One rod turns a piston's stroke into the opposite motion of two gripper jaws. Measure from its piston end, z 0, with the jaws closed.
- Piston: held by an M3 screw that enters 4.6 mm. Push 160 N, pull 138 N, stroke 4 mm downward. One blocked jaw: 160 N sideways too.
- Bush, 6 mm bore, z 4.15 to 10.15; a quad ring just below, fitted over the piston end.
- Jaws from z 10.4 up. Their pockets have floors at y ±1.53 and a roof at z 17.3.
- In each floor is a slot 2.05 mm wide, its bottom at y ±3.8, crossing the axis at z 15.9. They slant at 45°, in opposite senses, and cannot be ground.
- Pins 1 mm thick stand at x ±2.7, z 13.5, at both ends of travel.
- The driving end stays between the jaws throughout.
- Greased sliding contact, millions of cycles; 3,000 a year.

Sliding under load for millions of cycles asks for a hard skin, so the rod is of 16MnCr5: stem turned, head milled, then case-hardened and ground. The slots cannot be ground, so this part takes up the fit.

The head is 5 mm wide and 3 mm thick, with 0.03 mm a side in the pockets, and bears the twist of the two hooks. Each hook is 2 mm thick and runs straight across the head, so a wheel can pass along both flanks. The head spans z 14.4 to 17.1, and after 4 mm of travel it is still level with the jaws' lower edge.

Below it, a 3.8 mm neck clears the pins and lets the stem's wheel run out. Flats 2.7 mm apart pass between the pocket floors. That section is 9.3 mm²: 160 N gives 17 MPa in thrust, and 160 N sideways about 90 MPa in bending. With one jaw blocked, the thrust also sits on one hook, 2.55 mm off the axis: 408 N mm across the flats, up to 106 MPa more. Even added up, about 213 MPa stays well below the core's yield of some 600 MPa. The piston end is tapered for the seal.

The part in OpenSCAD (millimetres):

```openscad
/*
Wedge rod. Piston rod with its wedge head, standing on its piston end, z 0.

CHANNEL_FLOOR, SLIDE_BOTTOM, HOOK_Z, HEAD_TOP, HEAD_BOTTOM, FLATS_Z and ROD_Z count from a plane 4.5 mm above that end.
The slides are the parts of the jaws that hold the pockets and slots.
*/

$fn = 96;
eps = 0.01;

LEAD_IN = 0.3;
STROKE = 4;  // of the piston, and of each jaw
TAP_DRILL = 2.5;  // for M3
THREAD_LEAD = 0.3;  // countersink, over the thread's diameter
DRILL_POINT = 140;
CHANNEL_FLOOR = 5.7;
GAP = 0.2;  // between slide and wall, slide and slide, slide and floor
SLIDE_BOTTOM = CHANNEL_FLOOR + GAP;
WEDGE_ANGLE = 45;
HOOK_Z = 11.4;
HOOK_W = 2;
HOOK_TIP = 3.6;
HEAD_W = 5;
HEAD_T = 3;
HEAD_TOP = 12.6;
HEAD_CORNER = 0.4;
HEAD_BOTTOM = SLIDE_BOTTOM + STROKE;  // head and hooks stay between the slides over the whole stroke
NECK_D = 3.8;  // clears the stop pins, and lets the stem's grinding wheel run out
NECK_L = 1.7;
NECK_R = 0.5;
FLATS_T = 2.7;  // the stem's flats pass between the slides; its round edges go on guiding it in the bush
FLATS_Z = 4.7;
ROD_D = 6;
ROD_PLAY = 0.03;
SPIGOT_L = 3;
ROD_SEAT = 1.5;
ROD_Z = -SPIGOT_L - ROD_SEAT;
STEM_L = HEAD_BOTTOM - NECK_L - ROD_Z;
ROD_M = 3;
ROD_THREAD = 5.5;
ROD_DRILLED = 6.5;
SEAL_LEAD_ANGLE = 30;
SEAL_SLOPE = tan(SEAL_LEAD_ANGLE);
SEAL_LEAD_L = LEAD_IN / SEAL_SLOPE;

stem_r = (ROD_D - ROD_PLAY) / 2;
head_z = HEAD_BOTTOM - ROD_Z;
top_z = HEAD_TOP - ROD_Z;

function arc(x, y, r, from, to, steps = 24) =
    [for (i = [0:steps]) let (a = from + (to - from) * i / steps) [x + r * cos(a), y + r * sin(a)]];

// The room of a tapped hole that runs up from the origin, with its drill point, its thread and a 90 degree countersink.
module tapped(m, d, thread_depth, depth) {
    point = d / 2 * tan(90 - DRILL_POINT / 2);
    sink = m + THREAD_LEAD;
    rotate_extrude()
        polygon([
            [0, -eps], [sink / 2 + eps, -eps], [m / 2, (sink - m) / 2],
            [m / 2, thread_depth], [d / 2, thread_depth],
            [d / 2, depth], [0, depth + point]
        ]);
}

// What is cut away beside a hook, and off the corners of its tip
module hook_sides() {
    difference() {
        translate([-HEAD_W, HEAD_T / 2]) square([2 * HEAD_W, HOOK_TIP]);
        translate([-HOOK_W / 2, HEAD_T / 2 - eps]) square([HOOK_W, HOOK_TIP + 2 * eps]);
    }
    for (x = [-1, 1] * HOOK_W / 2)
        translate([x, HOOK_TIP]) circle(LEAD_IN, $fn = 4);
}

module head() {
    difference() {
        rotate([90, 0, 0])
            linear_extrude(2 * HOOK_TIP, center = true)
                polygon([
                    [-HEAD_W / 2, head_z], [HEAD_W / 2, head_z],
                    [HEAD_W / 2, top_z - HEAD_CORNER], [HEAD_W / 2 - HEAD_CORNER, top_z],
                    [-HEAD_W / 2 + HEAD_CORNER, top_z], [-HEAD_W / 2, top_z - HEAD_CORNER]
                ]);
        // One hook on each face, their slants opposed. Each runs straight across the head, so a wheel passes along both its sides.
        for (turn = [0, 180])
            rotate(turn)
                translate([0, 0, HOOK_Z - ROD_Z])
                    rotate([0, WEDGE_ANGLE - 90, 0])
                        linear_extrude(2 * HEAD_W, center = true) hook_sides();
    }
}

// Stem, with a lead-in for the rod seal, its neck and its flats
module stem() {
    neck_x = NECK_D / 2 + NECK_R;
    flats_l = HEAD_BOTTOM - FLATS_Z;
    difference() {
        rotate_extrude()
            polygon(concat(
                [[0, 0], [stem_r - LEAD_IN, 0], [stem_r, SEAL_LEAD_L], [stem_r, STEM_L]],
                arc(neck_x, STEM_L + NECK_R, NECK_R, 270, 180),
                arc(neck_x, head_z - NECK_R, NECK_R, 180, 90),
                [[neck_x, head_z + eps], [0, head_z + eps]]  // runs into the head
            ));
        for (turn = [0, 180])
            rotate(turn)
                translate([-ROD_D / 2, FLATS_T / 2, head_z - flats_l])
                    cube([ROD_D, ROD_D, flats_l + 2 * eps]);
    }
}

difference() {
    union() {
        head();
        stem();
    }
    tapped(ROD_M, TAP_DRILL, ROD_THREAD, ROD_DRILLED);
}
```
